- Holds a clear plastic shield in front of a hot oven door, at one of its four corners.
- The shield is a polycarbonate sheet, 5 mm thick, with a 10.5 mm hole at each corner on a 304 mm square.
- It must stand 6 mm off the door's steel face, with air between.
- An M5 screw passes through a 16 mm washer, the shield and this piece into a nut in the door. It may be tightened to 3 kN.
- The sheet grows by over 1 mm between holes as it warms, and cracks if it is clamped.
- Visible from the front, and wiped with lab cleaners.
- 2,400 a year.

The screw's force must bypass the plastic. A stepped bush does that: a collar sets the gap, and a sleeve through the shield's hole carries the washer.

- **Collar:** 16 mm across and 6 high, for the air gap and a broad seat behind the sheet.
- **Sleeve:** 8 mm across and 5.4 long. Polycarbonate sold as 5 mm may be 5% over, or 5.25 mm, and with a sleeve of 5.2 mm the washer would clamp it by 0.05 mm; this one leaves the thickest sheet 0.15 mm of play under the washer. In the 10.5 mm hole it leaves 1.25 mm all round for growth.
- **Bore:** 5.5 mm, clear for M5. The sleeve's section is 26.5 mm², so 3 kN makes 113 MPa, well within 6061-T6.

It is turned from aluminium bar, and faced to length in a second chucking. The collar's edges are chamfered by 0.4 mm. Anodising protects it against cleaners.

The part in build123d (millimetres):

```python
"""Shield spacer."""

from build123d import *

CLEAR = {4: 4.5, 5: 5.5, 6: 6.6}
SHIELD_GAP = 6
SPACER_D, SLEEVE_D, SLEEVE_L, SPACER_CHAMFER = 16, 8, 5.4, 0.4  # the sleeve outreaches a 5 mm sheet that is 5% over
UP = (Align.CENTER, Align.CENTER, Align.MIN)

with BuildPart() as spacer:
    Cylinder(SPACER_D / 2, SHIELD_GAP, align=UP)
    chamfer(spacer.edges().filter_by(GeomType.CIRCLE), SPACER_CHAMFER)
    Cylinder(SLEEVE_D / 2, SHIELD_GAP + SLEEVE_L, align=UP)
    Hole(CLEAR[5] / 2)

result = spacer.part
```
